The fixed column of a two-armed robot. Datum: the waist axis and the floor; y points to the rear.

- Floor: M16 threads at x ±140, y −127.5 and 312.5, and at x ±220, y −47.5 and 232.5. Two 12 mm pins at x ±200, y −107.5.
- Waist actuator: flange 200 mm across, seated at z 876, with twelve M8 screws on a 184 mm circle and a 4 mm dowel. Its 160 mm body and wiring hang below.
- The torso's rim, 240 mm across, turns above z 901. A slot at its rear, 3.2 mm wide and 2.5 mm deep, faces a like one in the column at the waist's zero, for a zero-setting key.
- Rear connector panel, 172 x 320 mm, centred at y 180, z 232, facing 20° upward, on a 1.2 mm gasket. Its fittings need a 136 x 280 mm opening. Two earth screws inside, M4 and M6.
- Load from above: 1.2 kN, 460 N m tipping, 966 N m about the axis.
- Foot within 600 x 600 mm. Indoors. 300 a year.

The floor threads reach 312.5 mm behind the axis but only 127.5 mm in front of it, so the column stands nearly upright in front and sweeps out to the rear, where the panel needs its slope anyway. A hollow shape like this, 300 times a year, suits a cored sand casting. Cast iron is cheap and stiff, and nothing has to move this part.

The wall is 14 mm, but thins to about 8.5 mm low on the rear flanks, near z 77, where the core narrows later than the outside. The column is some 400 mm across there, and even 8 mm all round would bear the 460 N m at 0.5 MPa. At the 240 mm top, 460 N m over a section modulus of 531,000 mm³ gives 0.9 MPa, so casting and stiffness decide the wall, not strength. A 26 mm deck gives the twelve M8 screws through threads. The recess above it takes the actuator's flange, and the rim ends at 898 mm, 3 mm under the torso.

The window is 140 x 288 mm, which leaves a 16 mm land under the panel's edge for gasket and screws. The foot is 500 x 506 mm, with pads milled to 20 mm under the bolts' washers. An ear inside the window carries two earth threads.

CAD program (CadQuery, mm):

```python
"""Pedestal."""

import math
import cadquery as cq

PITCH = {5: 0.8}
TAP_DRILL = {5: 4.2}
TAP_DEPTH = {5: 11}
CLEARANCE = {16: 18}
LEAD_IN = 0.5
REAM_STOCK = 0.2
DOWEL_SEAT = 3.97
DOWEL_DEPTH = 6
DRAFT = math.tan(math.radians(1.2))
STOCK = 2  # on cast faces that are machined

BODY_R, FLANGE_R = 80, 100
MOUNT_CIRCLE, MOUNT_SCREW, RING_COUNT = 92, 8, 12


def both_sides(*spots):
    """Spots and their mirror images across X."""
    return [(x, side * y) for x, y in spots for side in ((1, -1) if y else (1,))]


MARK_WIDTH, MARK_DEPTH, MARK_PAD = 3.2, 2.5, 11
EARTH_SCREW = 4
COLUMN = [(50, 208, -134, 280), (130, 193, -134, 242), (240, 173, -132, 199), (350, 155, -129, 166), (460, 139, -126, 142),
          (570, 127, -123, 127), (680, 122, -121, 122), (790, 120, -120, 120), (904, 120, -120, 120)]
COLUMN_WALL, COLUMN_FILLET, PEDESTAL_TOP = 14, 24, 898
WAIST_MOUNT, WAIST_DECK = 876, 26
FOOT, FOOT_CORNER, FOOT_Y, FOOT_T, FOOT_RIDGE = 500, 110, 92.5, 20, 26
FOOT_PAD, PAD_END_R = 46, 62.5  # width and end radius of the milled band round each corner
FOOT_BOLTS = [(sx * x, FOOT_Y + sy * y) for x, y in ((140, 220), (220, 140)) for sx in (1, -1) for sy in (1, -1)]
FOOT_PINS, FOOT_PIN_D = [(200, FOOT_Y - 200), (-200, FOOT_Y - 200)], 12
MARK_LENGTH = 8  # of the zero-setting slots on each side of the waist's seam
BASE_TILT = math.radians(20)
PANEL_FACE = cq.Plane((0, 180, 232), (-1, 0, 0), (0, math.cos(BASE_TILT), math.sin(BASE_TILT)))
PANEL_OUTLINE, PANEL_WINDOW = (172, 320, 12), (140, 288, 10)
PANEL_SCREWS = both_sides((-78, 152), (0, 152), (78, 152), (-78, 76), (78, 76), (-78, 0), (78, 0))
PANEL_SCREW = 5
BASE_LEDGE = 8
GASKET_FITTED = 1.2
EAR, EAR_SIZE, EAR_SUNK = (32, 122), (44, 40, 18), 12  # the earth ear in the pedestal's window: middle of its edge, size, depth under the panel
STRAP_SCREW, EAR_PAD = 6, 14
EAR_SCREWS = {STRAP_SCREW: (42, 128), EARTH_SCREW: (22, 128)}


def polar(radius, angle):
    return radius * math.cos(math.radians(angle)), radius * math.sin(math.radians(angle))


def bolt_circle(radius, count):
    return [polar(radius, 360 * (k + 0.5) / count) for k in range(count)]


def level(z):
    return cq.Plane.XY((0, 0, z))


def offset(plane, distance):
    return cq.Plane(plane.toWorldCoords((0, 0, distance)), plane.xDir, plane.zDir)


def turned(corners, z=0):
    """The (radius, z) profile revolved about Z, and raised by z."""
    return cq.Workplane("XZ").polyline(corners).close().revolve(360, (0, 0, 0), (0, 1, 0)).translate((0, 0, z))


def holes(face, spots, d, depth):
    """A pattern of like holes, down from a face."""
    return cq.Workplane(face).pushPoints(spots).circle(d / 2).extrude(-depth)


def eased(rows, step):
    """Rows at even steps, on curves that pass through the given rows and never overshoot them."""
    spans = [b[0] - a[0] for a, b in zip(rows, rows[1:])]
    rates = [[(v - u) / span for u, v in zip(a, b)] for a, b, span in zip(rows, rows[1:], spans)]
    inner = [[2 * p * q / (p + q) if p * q > 0 else 0 for p, q in zip(a, b)] for a, b in zip(rates, rates[1:])]
    slopes, count, out = [rates[0], *inner, rates[-1]], round(sum(spans) / step), []
    for i in range(count + 1):
        at = rows[0][0] + sum(spans) * i / count
        k = max(n for n in range(len(spans)) if rows[n][0] <= at)
        t, span = (at - rows[k][0]) / spans[k], spans[k]
        out.append([(1 - t) ** 2 * ((1 + 2 * t) * a + t * span * p) + t * t * ((3 - 2 * t) * b + (t - 1) * span * q)
                    for a, b, p, q in zip(rows[k], rows[k + 1], slopes[k], slopes[k + 1])])
    return out


def drafted(parting, corners, lean, reach=300):
    """A polygon on a parting plane, drawn out to both sides while it drifts along lean by the draft."""
    rims = [cq.Wire.makePolygon([parting.toWorldCoords((u + lean[0] * abs(w) * DRAFT, v + lean[1] * abs(w) * DRAFT, w))
                                 for u, v in corners], close=True)
            for w in (-reach, 0, reach)]
    return cq.Solid.makeLoft(rims, True)


PRINT = 30  # how far a core reaches into the mould
SIDE = cq.Plane.YZ()
EAR_FACE = offset(PANEL_FACE, -EAR_SUNK)


def oval(z, half, front, back):
    """An ellipse at height z that starts at its front."""
    circle = cq.Wire.assembleEdges([cq.Edge.makeCircle(1, angle1=a, angle2=a + 90) for a in (-90, 0, 90, 180)])
    return circle.transformGeometry(cq.Matrix([
        [half, 0, 0, 0],
        [0, (back - front) / 2, 0, (front + back) / 2],
        [0, 0, 1, z]]))


def column(rows, wall=0):
    return cq.Solid.makeLoft([oval(z, half - wall, front + wall, back - wall) for z, half, front, back in rows])


def across(face):
    """The parting plane through a panel: along its height, and outward."""
    return cq.Plane(face.origin, face.yDir, face.xDir)


def window_core(inside):
    """The core through the panel's window; its print tapers both ways."""
    width, height, corner = PANEL_WINDOW
    x, y = width / 2, height / 2
    outline = (
        cq.Sketch()
        .polygon([(0, y), (x, y - 2 * x * DRAFT), (x, 2 * x * DRAFT - y), (0, -y),
                  (-x, 2 * x * DRAFT - y), (-x, y - 2 * x * DRAFT), (0, y)])
        .vertices("<X or >X")
        .fillet(corner - 2)
    )
    return (
        cq.Workplane(offset(PANEL_FACE, -inside))
        .placeSketch(outline)
        .extrude(inside + PRINT + 10)
        .cut(drafted(across(PANEL_FACE), [(-height, PRINT), (height, PRINT), (height, 99), (-height, 99)], (0, -2)))
    )


def panel_seat(gasket=0):
    """The milled recess that a panel lies in."""
    width, height, corner = PANEL_OUTLINE
    outline = cq.Sketch().rect(width + 2, height + 2).vertices().fillet(corner + 1)
    return cq.Workplane(offset(PANEL_FACE, -gasket)).placeSketch(outline).extrude(12)


def back_flat(depth):
    """What lies behind the pedestal's flat for the base panel, with a ramp at each end."""
    ledge = PANEL_OUTLINE[1] / 2 + BASE_LEDGE + 0.6 * depth
    return drafted(across(PANEL_FACE), [(-ledge - 35, 70 - depth), (-ledge, -depth), (ledge, -depth), (ledge + 70, 70 - depth)], (0, -1))


def pedestal_blank():
    z0, half, front, back = COLUMN[0]
    lean = [(u - v) / (COLUMN[1][0] - z0) for u, v in zip(COLUMN[0], COLUMN[1])]
    flare = []
    for angle in range(0, 81, 10):
        out, drop = polar(COLUMN_FILLET, angle)
        out, drop = COLUMN_FILLET - out, drop * (z0 - FOOT_T) / COLUMN_FILLET
        flare.append((z0 - drop, half + out + lean[1] * drop, front - out, back + out + lean[3] * drop))
    edge = FOOT / 2
    ridge = edge + (edge - FOOT_CORNER) * DRAFT
    corner = ridge - edge * DRAFT
    foot = (
        cq.Sketch()
        .polygon([(0, -ridge), (edge, -corner), (edge, corner), (0, ridge), (-edge, corner), (-edge, -corner), (0, -ridge)])
        .vertices("<X or >X")
        .fillet(FOOT_CORNER)
    )
    sole, top = -3 * STOCK, PEDESTAL_TOP + 2 * STOCK
    return (
        cq.Workplane("XY", origin=(0, FOOT_Y, -10))
        .placeSketch(foot)
        .extrude(FOOT_RIDGE + 11)
        .cut(drafted(SIDE, [(-400, FOOT_RIDGE), (400, FOOT_RIDGE), (400, 99), (-400, 99)], (0, -1)))
        .cut(drafted(SIDE, [(-400, sole), (400, sole), (400, -99), (-400, -99)], (0, 1)))
        .union(column(flare[::-1]))
        .union(column(eased(COLUMN, 45)))
        .cut(back_flat(-1.5 * STOCK))
        .cut(drafted(SIDE, [(-200, top), (200, top), (200, 999), (-200, 999)], (0, -1)))
    )


def pedestal_core():
    deck, pilot = WAIST_MOUNT - WAIST_DECK, BODY_R - STOCK
    rows = [(-2 * PRINT, *COLUMN[0][1:]), *COLUMN[:-1], (deck, *COLUMN[-1][1:])]
    ear = (
        cq.Workplane(offset(EAR_FACE, STOCK - EAR_SIZE[2]))
        .moveTo(*EAR)
        .box(*EAR_SIZE, centered=(True, False, False))
    )
    return (
        cq.Workplane(obj=column(eased(rows, 45), COLUMN_WALL))
        .cut(back_flat(COLUMN_WALL + 3))
        .cut(drafted(SIDE, [(-400, -50), (400, -50), (400, -99), (-400, -99)], (0, 1)))
        .union(turned([(0, deck - 1), (pilot, deck - 1), (pilot, PEDESTAL_TOP + 2 * PRINT), (0, PEDESTAL_TOP + 3 * PRINT)]))
        .union(window_core(30))
        .cut(ear)
    )


def zero_slot(z, start, depth):
    """A slot for the zero-setting key, which runs out of a face along its Y from start."""
    return cq.Workplane(level(z)).center(0, start + MARK_PAD).slot2D(2 * MARK_PAD, MARK_WIDTH, 90).extrude(-depth)


# The bored seat of the actuator's frame
MOUTH, BORE_DEPTH = PEDESTAL_TOP - WAIST_MOUNT, WAIST_DECK + 1
WAIST_BORE = [(0, -BORE_DEPTH), (BODY_R, -BORE_DEPTH), (BODY_R, -LEAD_IN), (BODY_R + LEAD_IN, 0),
              (FLANGE_R + 0.5, 0), (FLANGE_R + 0.5, MOUTH), (0, MOUTH)]


def pad_path(corner, turn, out=0):
    """A point of the arc round a corner of the foot that its pad is centred on."""
    (x, y), (u, v) = polar((FOOT / 2 - FOOT_CORNER) * math.sqrt(2), corner + 45), polar(FOOT_CORNER - FOOT_PAD + PAD_END_R + out, corner + turn)
    return x + u, FOOT_Y + y + v


pads = cq.Workplane(level(FOOT_T))
for angle in range(0, 360, 90):
    pads = (
        pads.moveTo(*pad_path(angle, 0, PAD_END_R))
        .threePointArc(pad_path(angle, 45, PAD_END_R), pad_path(angle, 90, PAD_END_R))
        .tangentArcPoint(pad_path(angle, 90, -PAD_END_R), relative=False)
        .threePointArc(pad_path(angle, 45, -PAD_END_R), pad_path(angle, 0, -PAD_END_R))
        .tangentArcPoint(pad_path(angle, 0, PAD_END_R), relative=False)
        .close()
    )
pads = pads.extrude(8)

part = (
    pedestal_blank()
    .cut(pedestal_core())
    .intersect(cq.Workplane("XY").box(1000, 1000, PEDESTAL_TOP, centered=(True, True, False)))
    .cut(pads)
    .cut(turned(WAIST_BORE, WAIST_MOUNT))
    .cut(panel_seat(GASKET_FITTED))
    .cut(zero_slot(PEDESTAL_TOP, COLUMN[-1][3] - MARK_DEPTH, MARK_LENGTH))
)

# Threads and dowel hole for the actuator's flange
waist_seat, dowel = level(WAIST_MOUNT), [(-MOUNT_CIRCLE, 0)]
part = (
    part.cut(holes(waist_seat, bolt_circle(MOUNT_CIRCLE, RING_COUNT), MOUNT_SCREW, WAIST_DECK))
    .cut(holes(waist_seat, dowel, DOWEL_SEAT, DOWEL_DEPTH))
    .cut(holes(waist_seat, dowel, round(DOWEL_SEAT - REAM_STOCK, 1), DOWEL_DEPTH + 1))
)

# Floor bolts and pins
part = (
    part.cut(holes(level(FOOT_T), FOOT_BOLTS, CLEARANCE[16], FOOT_T))
    .cut(holes(level(FOOT_T), FOOT_PINS, FOOT_PIN_D, FOOT_T))
)

# Panel screws
panel_bed = offset(PANEL_FACE, -GASKET_FITTED)
part = (
    part.cut(holes(panel_bed, PANEL_SCREWS, PANEL_SCREW, TAP_DEPTH[PANEL_SCREW]))
    .cut(holes(panel_bed, PANEL_SCREWS, TAP_DRILL[PANEL_SCREW], TAP_DEPTH[PANEL_SCREW] + 2 * PITCH[PANEL_SCREW]))
)

# Earth pads and their threads
part = part.cut(holes(offset(EAR_FACE, STOCK), list(EAR_SCREWS.values()), EAR_PAD, STOCK))
for m, spot in EAR_SCREWS.items():
    part = part.cut(holes(EAR_FACE, [spot], m, EAR_SIZE[2] - STOCK))

result = part
```
